In a conveyor's intake the belt's side chains must be kept from lifting and from wandering sideways. With the lower casing bend's centre as datum, the pins run level 203 mm below it for 1,287 mm, then bend up 18° on a 203 mm radius toward the tail. Rollers are 19.05 mm in diameter, 31.75 mm apart, 15.2 mm from the wall's inner face. Fins on the chain reach 16 mm above the pins, with their wall-side faces 21.4 mm from the wall. The guide is welded to the wall. Where the level run starts, it butts against the lower bend's own guide, which has the same section and lies in line with it, and is welded to that too. If the belt jams while reversing, each chain pulls 3.2 kN. The belt comes in from the tail end at 25 mm/s, wet and gritty. Each conveyor has a left and a right chain, which makes 600 a year.

Pull straightens the chain in the hollow bend and lifts it with 2 × 3.2 kN × sin 9° = 1.0 kN. Over about two rollers that is 500 N each, 15.2 mm from the wall. A 5 mm bar sees 500 × 15.2 / 132 = 58 N/mm² over one pitch, so 20 × 5 mm flat bar in S235 is ample, cut and bent to the pin line.

The lower face is 11.3 mm from the pins, which leaves 1.8 mm over the rollers. The bar's inner edge, 20 mm from the wall, stands 1.4 mm from the fins and guides the belt sideways. No separate side guide is needed.

Past the bend it runs straight for 40 mm, then turns up 15° as a lead-in for lifted rollers. There both edges are ground back by 3 mm, so an off-centre fin slides in beside the bar.

The part in build123d (millimetres):

```python
"""Ramp guide."""

from itertools import accumulate
from math import cos, radians, sin, tan
from build123d import *

TRACK_W, TRACK_T = 20, 5  # flat bar of the tracks
BEVEL_ANGLE = 15
DEPTH = 102
INCLINE = 60
INTAKE_Z, HEAD_FLOOR = 104, 737  # undersides of the two level runs
CURVE_R = 175  # inside radius of the neck (upper curve) and the knee (lower curve)
NECK_X = 403
TAIL_X = 2450
TAIL_R = 66
GUIDE_LEAD = 40
TOE_L, TOE_R, TOE_ANGLE = 10, 10, 15  # the free end of every bar is bent away from the rollers
NOSE = 3  # the bars that guide the belt are narrowed by this a side at their free ends
CARRY_H = 74
RETURN_H = 27
RISE = 18  # the belt climbs to the tail more steeply than the casing, and so keeps clear of the ramp's foot
ROLLER_D = 19.05
GUIDE_PLAY = 1.8
OUTER_R = CURVE_R + DEPTH
INCLINE_L = (HEAD_FLOOR - INTAKE_Z - (CURVE_R + OUTER_R) * (1 - cos(radians(INCLINE)))) / sin(radians(INCLINE))
KNEE = (NECK_X + (CURVE_R + OUTER_R) * sin(radians(INCLINE)) + INCLINE_L * cos(radians(INCLINE)), INTAKE_Z + OUTER_R)
INTAKE_L = TAIL_X - KNEE[0]
WHEEL_R = TAIL_R - RETURN_H  # of the pin axes round the tail
HOLLOW_R = OUTER_R - CARRY_H
RISE_L = (TAIL_R + WHEEL_R * cos(radians(RISE)) - CARRY_H - HOLLOW_R * (1 - cos(radians(RISE)))) / sin(radians(RISE))
LEVEL_L = INTAKE_L - (WHEEL_R + HOLLOW_R) * sin(radians(RISE)) - RISE_L * cos(radians(RISE))
OVER = ROLLER_D / 2 + GUIDE_PLAY


def toward(point, heading, length):
    return point[0] + length * cos(radians(heading)), point[1] + length * sin(radians(heading))


def follow(point, heading, leg, share=1):
    """The point and heading after that share of a leg."""
    if not isinstance(leg, tuple):
        return toward(point, heading, leg * share), heading
    turn = leg[1] * share
    return toward(point, heading + turn / 2, 2 * leg[0] * sin(radians(abs(turn) / 2))), heading + turn


def strip(plane, point, heading, legs, start, end):
    """The section of a bent sheet or bar that lies from start to end on the left of a course."""
    with BuildSketch(plane) as section:
        with BuildLine():
            Line(*(toward(point, heading + 90, left) for left in (start, end)))
            for leg in legs:
                marks = [follow(point, heading, leg, share) for share in (0, 0.5, 1)]
                for left in (start, end):
                    a, b, c = (toward(p, h + 90, left) for p, h in marks)
                    ThreePointArc(a, b, c) if isinstance(leg, tuple) else Line(a, c)
                point, heading = marks[-1]
            Line(*(toward(point, heading + 90, left) for left in (start, end)))
        make_face()
    return section.sketch


def strip_ends(point, heading, legs):
    """Both ends of a course, each with the heading that leads into it."""
    *_, (end, onward) = accumulate(legs, lambda mark, leg: follow(*mark, leg), initial=(point, heading))
    return [(point, heading), (end, onward + 180)]


def at(point, y=0, turn=0):
    """A place in the side view, turned anticlockwise as seen from the near side."""
    return Location((point[0], y, point[1]), (0, -turn, 0))


def formed(point, heading, legs, start, end, width):
    """Sheet or flat bar of one width, bent along a course in the side view."""
    with BuildPart() as piece:
        extrude(strip(Plane.XZ, point, heading, legs, start, end), width / 2, both=True)
    return piece.part


GUIDE_TOE = (OVER + TRACK_T + TOE_R, TOE_ANGLE)


def hold_down(point, heading, legs):
    """Flat bar over the rollers: belt pull would lift them out of a hollow bend, and a slack run that is pushed over the neck would buckle."""
    return formed(point, heading, legs, OVER, OVER + TRACK_T, TRACK_W)


def nosed(bar, point, heading):
    """Both edges of a bar's free end are ground back, so that the fins run in beside it. The bar runs on from the point along the heading."""
    with BuildPart() as piece:
        add(bar)
        with BuildSketch(Plane(at(point, turn=heading))):
            Polygon((0, TRACK_W / 2 - NOSE), (NOSE / tan(radians(BEVEL_ANGLE)), TRACK_W / 2), (0, TRACK_W / 2), align=None)
            mirror(about=Plane.XZ)
        extrude(amount=ROLLER_D, both=True, mode=Mode.SUBTRACT)
    return piece.part


RAMP_GUIDE = (0, -HOLLOW_R), 0, [LEVEL_L, (HOLLOW_R, RISE), GUIDE_LEAD, GUIDE_TOE, TOE_L]

result = nosed(hold_down(*RAMP_GUIDE), *strip_ends(*RAMP_GUIDE)[1])
```
